- Job: hold the coaxial jack on which a drone's video antenna stands, above the deck.
- Datum: the antenna's axis, at the deck's upper face.
- The deck has a 10 mm hole on the axis and M3 screws 18 mm to either side, which go into standoffs below.
- The jack has a hexagonal flange 8 mm across flats and 2 mm thick, a threaded barrel 6.35 mm in diameter and 11 mm long above it, and a right-angled body below.
- Its nut is 1.6 mm thick. At least 5.54 mm of thread must stand clear above it for the antenna's plug.
- The antenna is screwed on by hand, and the jack must not turn with it.
- The antenna weighs 14 g and is 130 mm tall. A hard landing at 10 g pulls it sideways with 1.4 N.
- The screws must stay tight for years. 500 a year.

The loads are small: 1.4 N at about 120 mm is 0.17 N m. Sintered PA12 is strong enough, and 500 a year don't justify a mould.

The foot is a bar 45 mm long and 9 mm wide, with a 14 mm disc round the jack. It is 4.2 mm thick. Underneath, a hexagonal pocket 8.3 mm across flats and 1.5 mm deep stops the jack from turning. The flange's last 0.5 mm sinks into the deck's hole. Above the pocket, 2.7 mm of nylon is gripped between flange and nut. That leaves 11 - 2.7 - 1.6 = 6.7 mm of thread for the plug.

Nylon creeps under a screw head. The two screw holes are therefore 4.7 mm wide, for steel sleeves 4 mm long. The screw first nips the nylon by 0.2 mm and then seats on steel.

The model, in build123d:

```python
"""Mast foot."""

from build123d import *

PLATE_T = 2.5
POST_H = 12
Z_DECK = PLATE_T
Z_ROOF = Z_DECK + POST_H
Z_TOP = Z_ROOF + PLATE_T
LIMITER_HOLE = 4.7
LIMITER_L = 4
NIP = 0.2
TAIL_POST_X = 18
FOOT_W = 13
FOOT_T = LIMITER_L + NIP
SMA_HOLE = 6.5
SMA_AF = 8
SMA_FLANGE = 2
Z_SMA = Z_TOP + SMA_FLANGE - 0.5

with BuildPart() as foot:
    with BuildSketch():
        SlotCenterToCenter(2 * TAIL_POST_X, FOOT_W - 4)
        Circle(FOOT_W / 2 + 0.5)
    extrude(amount=FOOT_T)
    with BuildSketch():  # keeps the jack from turning
        RegularPolygon(SMA_AF / 2 + 0.15, 6, major_radius=False)
    extrude(amount=Z_SMA - Z_TOP, mode=Mode.SUBTRACT)
    Hole(SMA_HOLE / 2)
    with Locations((-TAIL_POST_X, 0), (TAIL_POST_X, 0)):
        Hole(LIMITER_HOLE / 2)

result = foot.part
```
